Design the strap that clamps a cutting torch's barrel into its holder, close to heat and spatter. Datum: the saddle's front face, on its centre; x outward, y across the torch.

The barrel is 35 mm across and lies in a 90° vee, so its outermost line stands at x 25.2. The saddle measures 56 mm across and 42 mm along the torch. It is 18.5 mm thick and tapped through for four M5 screws, 40 mm long with 8.5 mm heads, at y ±23 and 16 mm either side of centre along the torch.

The grip must hold 270 N along the barrel, which is what the lifter can push with. Take friction as 0.15. Users change torches with one hex key. It would help if thinner barrels could be held too. Production is 1,000 a year.

Four screws pulling a bent sheet onto the barrel do the job with no machining. The strap is laser cut from 3 mm stainless 304, which needs no coating near the heat. Its crown is rolled, and its ears are bent on the brake.

The strap and both faces of the vee share the grip, so the screws must pull 270 / (0.15 x 2.41) = 750 N in all, or under 190 N each.

The crown's inside radius is 18 mm, half a millimetre over the barrel's, so it bears along its middle and not on its edges. It rises only 8.2 mm above the ears. On a 35 mm barrel the ears therefore stand 17.1 mm off the saddle, and the screws still fill its thread. That gap lets the strap follow thinner barrels down.

Each ear has 10.3 mm of flat, enough for the screw heads, with 5.5 mm holes. The screws' pull sets the sheet's thickness. Each side pulls 375 N at 23 mm from the crown's middle, and on a section of 42 x 3² / 6 = 63 mm³ that makes 137 MPa, where 304 yields at about 210. A 1.9 mm sheet would reach 340 MPa, and closing round the barrel would relieve it only to about 260 MPa. The 3 mm crown begins to yield at about 290 N a screw, so the screws want only a light pull on the key.

The model, in FreeCAD:

```python
"""Saddle strap."""

import math
import FreeCAD as App
import Part
from FreeCAD import Vector

CLEAR = {3: 3.4, 4: 4.5, 5: 5.5}
SADDLE_W = 56
SADDLE_H = 42
STRAP_SCREWS = (46, 32)
STRAP_T, STRAP_R, STRAP_KNEE_R, STRAP_FLAT, STRAP_ANGLE, STRAP_CORNER = 3, 18, 2, 2, 45, 1.5


def sin(degrees):
    return math.sin(math.radians(degrees))


def cos(degrees):
    return math.cos(math.radians(degrees))


STRAP_HOLES = [(i * STRAP_SCREWS[0] / 2, k * STRAP_SCREWS[1] / 2) for i in (-1, 1) for k in (-1, 1)]
STRAP_BEND_ARM = STRAP_R + STRAP_KNEE_R + STRAP_T
STRAP_KNEE = STRAP_BEND_ARM * sin(STRAP_ANGLE) + STRAP_FLAT * cos(STRAP_ANGLE)  # where its flat ears begin

rise = STRAP_BEND_ARM * (1 - cos(STRAP_ANGLE)) + STRAP_FLAT * sin(STRAP_ANGLE)
edges = []
for layer in (0, STRAP_T):
    crown_r = STRAP_R + layer
    knee_r = STRAP_KNEE_R + STRAP_T - layer
    crown_x = rise - STRAP_R + crown_r * cos(STRAP_ANGLE)
    crown_y = crown_r * sin(STRAP_ANGLE)
    crown = Part.Arc(Vector(crown_x, -crown_y, 0), Vector(rise + layer, 0, 0), Vector(crown_x, crown_y, 0))
    edges.append(crown.toShape())
    for side in (-1, 1):
        knee = [
            Vector(STRAP_KNEE_R + STRAP_T - knee_r * cos(a), side * (STRAP_KNEE - knee_r * sin(a)), 0)
            for a in (0, STRAP_ANGLE / 2, STRAP_ANGLE)
        ]
        edges.append(Part.LineSegment(Vector(crown_x, side * crown_y, 0), knee[2]).toShape())
        edges.append(Part.Arc(*knee).toShape())
        edges.append(Part.LineSegment(knee[0], Vector(layer, side * SADDLE_W / 2, 0)).toShape())
for side in (-1, 1):
    y = side * SADDLE_W / 2
    edges.append(Part.LineSegment(Vector(0, y, 0), Vector(STRAP_T, y, 0)).toShape())

profile = Part.Face(Part.Wire(Part.sortEdges(edges)[0]))
profile.translate(Vector(0, 0, -SADDLE_H / 2))
strap = profile.extrude(Vector(0, 0, SADDLE_H))

corners = [
    e for e in strap.Edges
    if abs(abs(e.CenterOfMass.y) - SADDLE_W / 2) < 0.01 and abs(abs(e.CenterOfMass.z) - SADDLE_H / 2) < 0.01
]
strap = strap.makeFillet(STRAP_CORNER, corners)

holes = [
    Part.makeCylinder(CLEAR[5] / 2, STRAP_T + 2, Vector(-1, y, z), Vector(1, 0, 0))
    for y, z in STRAP_HOLES
]
strap = strap.cut(holes)

result = strap
Part.show(result)
```
